A 9 kg battery pack, 105 mm wide and 135 mm high, lies lengthwise in a tray inside a sealed, dry hull, held down by two straps. Design the part that keeps it from sliding; one goes at each end of the pack.

The tray is bent from 2 mm aluminium 5052. Between its sides it is 112 mm wide, the sides rise 28 mm above the floor, and the inside bend radius is 2 mm. Your face toward the pack is the datum, 1 mm off the pack's end. Two 3 mm heater leads run along the floor, 6 mm either side of the middle, and must get past you. They rise 18 mm beyond the datum, so stay within 16 mm.

The worst bump is 10 g along the hull, about 900 N. The pack is lowered from above through a narrow hatch. We need 16 a year.

The straps keep the pack from tipping, so a low plate across the tray is enough. I cut it by laser from 3 mm 5052, the tray's own alloy, and weld it to the floor and both sides. It is 111.6 mm wide and 28 mm high, level with the tray's sides. Chamfers of 2 mm keep its lower corners off the tray's bends.

A notch 24 mm wide and 8 mm high lets the heater leads through. At worst the pack leans on the plate's upper edge. If the floor weld worked alone, 900 N at 28 mm would bend the 83.6 mm left there with 900 x 28 / (83.6 x 3² / 6) = 201 MPa. That is more than 5052 bears before it yields, so the side welds are needed.

Above the tray's sides the plate goes on as an 18 mm lip, bent 30 degrees away from the pack. It guides the pack down and reaches 12.4 mm from the datum, inside the 16 allowed.

CAD program (FreeCAD, mm):

```python
"""Pack stop. Welded to the tray's floor and both its sides, with the pack behind z = 0; its lip leads the pack in."""

import math

import FreeCAD as App
import Part
from FreeCAD import Vector

BAY_W = 108
BAY_T = 2
BAY_SIDE = 30
PACK_STOP_T = 3
PACK_STOP_GAP = 0.2
PACK_STOP_LIP = 18
PACK_STOP_FLARE = 30
MAT_WAY = (24, 8)
PACK_STOP_W, PACK_STOP_H = BAY_W + 2 * BAY_T - 2 * PACK_STOP_GAP, BAY_SIDE - BAY_T


def pack_stop_outline(height):
    """Its lower corners clear the tray's bends."""
    x = PACK_STOP_W / 2
    way_x, way_y = MAT_WAY[0] / 2, MAT_WAY[1]
    r = 3
    k = r * (1 - math.sqrt(0.5))
    sides = Part.makePolygon([
        Vector(way_x, way_y - r, 0),
        Vector(way_x, 0, 0),
        Vector(x - BAY_T, 0, 0),
        Vector(x, BAY_T, 0),
        Vector(x, height, 0),
        Vector(-x, height, 0),
        Vector(-x, BAY_T, 0),
        Vector(-x + BAY_T, 0, 0),
        Vector(-way_x, 0, 0),
        Vector(-way_x, way_y - r, 0),
    ])
    way_top = [
        Part.Arc(Vector(-way_x, way_y - r, 0), Vector(-way_x + k, way_y - k, 0), Vector(-way_x + r, way_y, 0)).toShape(),
        Part.LineSegment(Vector(-way_x + r, way_y, 0), Vector(way_x - r, way_y, 0)).toShape(),
        Part.Arc(Vector(way_x - r, way_y, 0), Vector(way_x - k, way_y - k, 0), Vector(way_x, way_y - r, 0)).toShape(),
    ]
    return Part.Face(Part.Wire(sides.Edges + way_top))


t = PACK_STOP_T
plate = pack_stop_outline(PACK_STOP_H).extrude(Vector(0, 0, t))

x = PACK_STOP_W / 2
top = Part.Face(Part.makePolygon([
    Vector(-x, PACK_STOP_H, 0),
    Vector(-x, PACK_STOP_H, t),
    Vector(x, PACK_STOP_H, t),
    Vector(x, PACK_STOP_H, 0),
    Vector(-x, PACK_STOP_H, 0),
]))
axis_point, axis_dir = Vector(0, PACK_STOP_H, 2 * t), Vector(1, 0, 0)
bend = top.revolve(axis_point, axis_dir, PACK_STOP_FLARE)

lip_dir = App.Rotation(axis_dir, PACK_STOP_FLARE).multVec(Vector(0, 1, 0))
lip = top.rotated(axis_point, axis_dir, PACK_STOP_FLARE).extrude(lip_dir * PACK_STOP_LIP)

result = plate.fuse([bend, lip]).removeSplitter()
Part.show(result)
```
